Driven pulley on the hollow spindle of an engraving head. 200 a year.

Datum: top face of the upper bearing's inner ring (outside 10.6 mm); z up along the spindle.
- Shaft: 7.98 mm, ending at z 10, with a flat 3.6 mm from the axis centred at z 4.5.
- Belt: round, 2.5 mm, running at z 13. The driving drum has a 40.5 mm pitch diameter and turns at 7,000 rpm, 61 mm away.
- The spindle must reach at least 12,000 rpm with up to 0.038 N m.
- The head moves 40 mm up and down while the belt walks along the drum, so the belt can arrive at a skew and must not jump off.
- Above the shaft, a cutter knob screws in with an M8 x 1 left-hand stem, 8.5 mm long. The operator must be able to hold the spindle against it.
- A wall stands 18 mm from the axis.

The ratio sets the groove: a 17.5 mm root plus the 2.5 mm belt gives a 20 mm pitch diameter, so 7,000 rpm becomes about 14,000. At 0.038 N m the belt pulls only 3.8 N.

Skew sets the form. A close groove would throw a lagging belt, so I make a spool, 8.5 mm wide between flanges that stand 4.75 mm high. At 27 mm across, the flanges clear the wall by 4.5 mm.

Below the spool is a 20 mm hub with two flats for a 17 mm spanner, and an M3 set screw that meets the shaft's flat. A 10 mm step touches only the bearing's inner ring. Above the shaft's end the bore carries the left-hand M8 x 1 thread.

Spool and bore are turned in one set-up from 6061 so that they run true at speed.

The part in CadQuery (millimetres):

```python
"""Spindle pulley. A spool whose flanges keep the belt at any skew. A 17 mm spanner holds it while the cutter's knob is turned in its M8 x 1 left-hand thread"""

import cadquery as cq

SIDES = (-1, 1)
B688 = (8, 16, 5, 10.6)
PULLEY_L = 19
PULLEY_D = 20
PULLEY_ROOT = 17.5
PULLEY_SET = 4.5
PULLEY_HUB, PULLEY_FLATS, PULLEY_RIM, PULLEY_FLANGE = 7.5, 17, 27, 1.5
CHAMFER = 0.4

low, high = PULLEY_HUB + PULLEY_FLANGE, PULLEY_L - PULLEY_FLANGE

# Half section: (radius, z)
profile = [
    (B688[0] / 2, 0),
    (5, 0),
    (5, 1.5),
    (PULLEY_D / 2 - CHAMFER, 1.5),
    (PULLEY_D / 2, 1.5 + CHAMFER),
    (PULLEY_D / 2, PULLEY_HUB),
    (PULLEY_RIM / 2 - CHAMFER, PULLEY_HUB),
    (PULLEY_RIM / 2, PULLEY_HUB + CHAMFER),
    (PULLEY_RIM / 2, low),
    (PULLEY_ROOT / 2, low),
    (PULLEY_ROOT / 2, high),
    (PULLEY_RIM / 2, high),
    (PULLEY_RIM / 2, PULLEY_L - CHAMFER),
    (PULLEY_RIM / 2 - CHAMFER, PULLEY_L),
    (B688[0] / 2, PULLEY_L),
]
pulley = cq.Workplane("XZ").polyline(profile).close().revolve(360, (0, 0), (0, 1))

# Spanner flats on the hub
flats = (
    cq.Workplane("XY")
    .pushPoints([(0, s * (PULLEY_FLATS + PULLEY_D) / 2) for s in SIDES])
    .rect(PULLEY_D, PULLEY_D)
    .extrude(PULLEY_HUB)
)

# M3 set screw, at its major diameter, through one wall into the bore
set_screw = cq.Workplane("YZ", origin=(0, 0, PULLEY_SET)).circle(3 / 2).extrude(PULLEY_D / 2)

result = pulley.cut(flats).cut(set_screw)
```
